Second wheel of a toy quadcopter's rotor drive; it also carries the propeller. Datum: rotor axis, heights above ground.
- Shaft: steel, 1.17 in diameter, its last 3 knurled to 1.05, tip at z 27.85. Bush below, top at z 23.8; 0.15 of play is wanted above it.
- Pinion: PA6, 10 teeth, module 0.3, 20°, shift +0.3, 5.7 away, z 24 to 26.8. This wheel is lowered into mesh beside it.
- Ratio 2.8 to 1.
- Housing roof: z 27.1 to 28, with a 4.2 hole.
- Propeller: hub from z 28.4; socket 3 across with flats 2.5 apart, floor at z 33.4. A 1.2 x 5 screw has its head at z 34.6.
- Torque up to 2.9 mN m, which must not load the screw; 14,500 rpm.
- 800,000 a year.

Acetal slides well on the PA6 pinion and holds a press fit. The wheel, its hub and the propeller's spigot are injection moulded as one.

It has 28 teeth with a shift of -0.3, 2 wide from z 24.5, inside the pinion's length. The tooth force is 2.9 / 4.2 = 0.7 N. At the tip of a single tooth, 0.72 above a root 0.41 thick, it gives 6 x 0.7 x 0.72 / (2 x 0.41²) = 9 MPa, which acetal bears. The teeth's lower 0.3 is thinner and lower, to enter the mesh.

The bore grips the knurl with a 0.03 press and ends at z 27.85. Pressed until the shaft bottoms, the hub's foot stands 0.15 above the bush.

The hub, at most 3.6 across, turns in the roof's hole with 0.3 round it. Above it, a spigot 3 across with two flats drives the propeller, so the screw only holds it down. The 0.95 pilot hole ends at z 29.1, half a millimetre beyond the screw's tip, and leaves 1.25 of solid plastic over the shaft.

The part in build123d (millimetres):

```python
"""Gear."""

from functools import cache
from math import acos, cos, pi, radians, sin, tan
from build123d import *

LEAD_IN = 0.3
MODULE = 0.3
GEAR_TEETH = 28
SHIFT = 0.3  # plus on the pinion, minus on the gear
GEAR_THINNING = 0.06
DEDENDUM = 1.4  # modules
POINTING = 0.2  # thinner and lower at the ends that slide into mesh
GEAR_Z = 24.5
GEAR_W = 2
GEAR_HUB_D = 3.4
SPIGOT_D = 3
SPIGOT_FLATS = 2.5
SPIGOT_TOP = 33.4
SHAFT_PRESS = 0.03  # of the wheels on their knurls' mean size; the ridges bite 0.1 more and are not drawn
BUSH_BORE = 1.2
BUSH_L = 2
BUSH_Z = (17.3, 21.8)
END_PLAY = 0.15  # at each end
SHAFT_D = BUSH_BORE - 0.03
SHAFT_L = 10.7
KNURL_D = 1.05  # its ridges pass through the bushes
KNURL_L = 3
SHAFT_Z = BUSH_Z[0] - END_PLAY
GEAR_FOOT = BUSH_Z[1] + BUSH_L + END_PLAY
HUB_BOTTOM = 28.4
HUB_SEAT = 34.6  # under the screw's head
PROP_SCREW_L = 5
PROP_PILOT_D = 0.95


def outline(points):
    """A polygon; a third number is the radius that rounds its corner."""
    with BuildSketch(mode=Mode.PRIVATE) as sketch:
        with BuildLine():
            Polyline(*[p[:2] for p in points], close=True)
        make_face()
        for x, y, radius in (p for p in points if len(p) == 3):
            fillet(sketch.vertices().sort_by_distance((x, y, 0))[0], radius)
    return sketch.sketch


def turned(points):
    """A body of revolution about z, from (radius, height) points."""
    with BuildPart(mode=Mode.PRIVATE) as body:
        revolve(Plane.XZ * outline(points), Axis.Z)
    return body.part


def stacked(sections, bottom_r=0, top_r=0):
    """A body through (height, sketch) sections, with its bottom or top edge rounded."""
    with BuildPart(mode=Mode.PRIVATE) as body:
        loft([Pos(0, 0, z) * sketch for z, sketch in sections], ruled=True)
        for end, radius in ((0, bottom_r), (-1, top_r)):
            if radius:
                fillet(body.faces().sort_by(Axis.Z)[end].edges(), radius)
    return body.part


def pilot_hole(d, mouth, end, taper=0.03):
    """A cored hole for a screw or a shaft, with a lead-in at its mouth."""
    lead = LEAD_IN if end > mouth else -LEAD_IN
    return turned([(0, mouth), (d / 2 + 0.15, mouth), (d / 2 + taper, mouth + lead), (d / 2 - taper, end), (0, end)])


def gear_outline(teeth, shift, thinning, phase, less=0):
    """Involute teeth of 20 degrees, made thinner and lower by less; the first stands phase pitches from +x."""
    pressure, pitch_r = radians(20), MODULE * teeth / 2
    base, tip, root = pitch_r * cos(pressure), pitch_r + MODULE * (1 + shift) - less, pitch_r - MODULE * (DEDENDUM - shift)
    half = (MODULE * (pi / 2 + 2 * shift * tan(pressure)) - thinning - less) / (2 * pitch_r) + tan(pressure) - pressure
    start = max(base, root)
    flank = [(r, half - tan(acos(base / r)) + acos(base / r)) for r in (start, (start + tip) / 2, tip)]
    foot = [(root, flank[0][1])] if root < base else []
    polar = lambda r, a: (r * cos(a), r * sin(a))
    with BuildSketch(mode=Mode.PRIVATE) as sketch:
        with BuildLine():
            for k in range(teeth):
                at, step = 2 * pi * (k + phase) / teeth, 2 * pi / teeth
                for side in (-1, 1):
                    ThreePointArc(*[polar(r, at + side * a) for r, a in flank])
                    if foot:
                        Line(*[polar(r, at + side * a) for r, a in foot + flank[:1]])
                Line(polar(tip, at - flank[2][1]), polar(tip, at + flank[2][1]))
                Line(polar(root, at + flank[0][1]), polar(root, at + step - flank[0][1]))
        make_face()
    return sketch.sketch


def spigot_outline(play):
    with BuildSketch(mode=Mode.PRIVATE) as sketch:
        Circle(SPIGOT_D / 2 + play)
        Rectangle(2 * SPIGOT_D, SPIGOT_FLATS + 2 * play, mode=Mode.INTERSECT)
    return sketch.sketch


@cache
def make_gear():
    """Pressed on the rotor shaft's knurl until the shaft meets the bore's floor, which sets the end play; its spigot drives the propeller by two flats and takes its screw."""
    hub, shoulder, mouth, bore = GEAR_HUB_D / 2, HUB_BOTTOM - 0.2, SHAFT_D / 2, (KNURL_D - SHAFT_PRESS) / 2
    floor, teeth = SHAFT_Z + SHAFT_L, (GEAR_TEETH, -SHIFT, GEAR_THINNING, 0.5)
    with BuildPart() as gear:
        extrude(Pos(0, 0, GEAR_Z + LEAD_IN) * gear_outline(*teeth), amount=GEAR_W - LEAD_IN, dir=(0, 0, 1))
        add(stacked([(GEAR_Z, gear_outline(*teeth, POINTING)), (GEAR_Z + LEAD_IN, gear_outline(*teeth))]))
        add(turned([(0, GEAR_FOOT), (hub - 0.2, GEAR_FOOT), (hub, GEAR_Z), (hub + 0.1, GEAR_Z + GEAR_W), (hub + 0.05, shoulder), (0, shoulder)]))
        add(stacked([(shoulder, spigot_outline(0)), (SPIGOT_TOP - LEAD_IN, spigot_outline(-0.05)), (SPIGOT_TOP, spigot_outline(-0.15))]))
        add(turned([(0, GEAR_FOOT), (mouth + 0.15, GEAR_FOOT), (mouth, GEAR_FOOT + LEAD_IN), (mouth, floor - KNURL_L - 0.3), (bore, floor - KNURL_L), (bore, floor), (0, floor)]), mode=Mode.SUBTRACT)
        add(pilot_hole(PROP_PILOT_D, SPIGOT_TOP, HUB_SEAT - PROP_SCREW_L - 0.5), mode=Mode.SUBTRACT)
    return gear.part


result = make_gear()
```
